Two facility-water pipes rise through the roof at one end of a cooling cabinet. This part steadies them in the top frame while site fitters connect their pipes.
- Fits between two long rails, 1,492.3 mm apart face to face and 76.2 mm tall, at their mid-height.
- Pipes: 168.3 mm outside, upright, 475 mm either side of mid-span.
- Pipe axes lie 171.2 mm inboard of the end rail's inner face. The part must fit between that rail and the pipes, with room for a spanner.
- Side load: 700 N from each pipe at once, toward or away from the end rail.
- The pipes are set in place first and secured afterwards.
- Quantity: 200 a year, for indoor use.

Between end rail and pipe there are 171.2 − 84.15 = 87 mm. A 50.8 mm square tube touching the pipes leaves 36 mm behind it for nuts and a spanner, so I choose that, in S235 with a 6.35 mm wall.

M10 U bolts go round the pipes after these are in place. Their legs are 178.3 mm apart, so each pipe gets two 11 mm holes, 89.15 mm either side of its axis, drilled straight through both walls. The thick wall takes the nuts' pressure without sleeves.

The pipes stand 271 mm from the beam's ends, so 700 N on each gives 190 Nm between them. At a drilled section the modulus is about 11,000 mm³, and the stress 17 MPa. The tube is sawn to length, drilled, welded into the frame and powder-coated with it.

The part in CadQuery (millimetres):

```python
"""Stub beam."""

import cadquery as cq

DEPTH = 1600
PLATE = 3.04
SQUARE = 50.8
WALL = 6.35
CORNER = 8
SPAN = DEPTH - 2 * (PLATE + SQUARE)
STUB = 168.3
PRIMARY_Y = (DEPTH / 2 - 475, DEPTH / 2 + 475)
U_ROD = 10


def box_section(size, length):
    outer = cq.Workplane("XY").box(size, length, size).edges("|Y").fillet(CORNER)
    inner = (
        cq.Workplane("XY")
        .box(size - 2 * WALL, length, size - 2 * WALL)
        .edges("|Y")
        .fillet(CORNER - WALL)
    )
    return outer.cut(inner)


holes = [(y - DEPTH / 2 + s * (STUB + U_ROD) / 2, 0) for y in PRIMARY_Y for s in (-1, 1)]

drills = cq.Workplane("YZ").pushPoints(holes).circle(11 / 2).extrude(SQUARE, both=True)

result = box_section(SQUARE, SPAN).cut(drills)
```
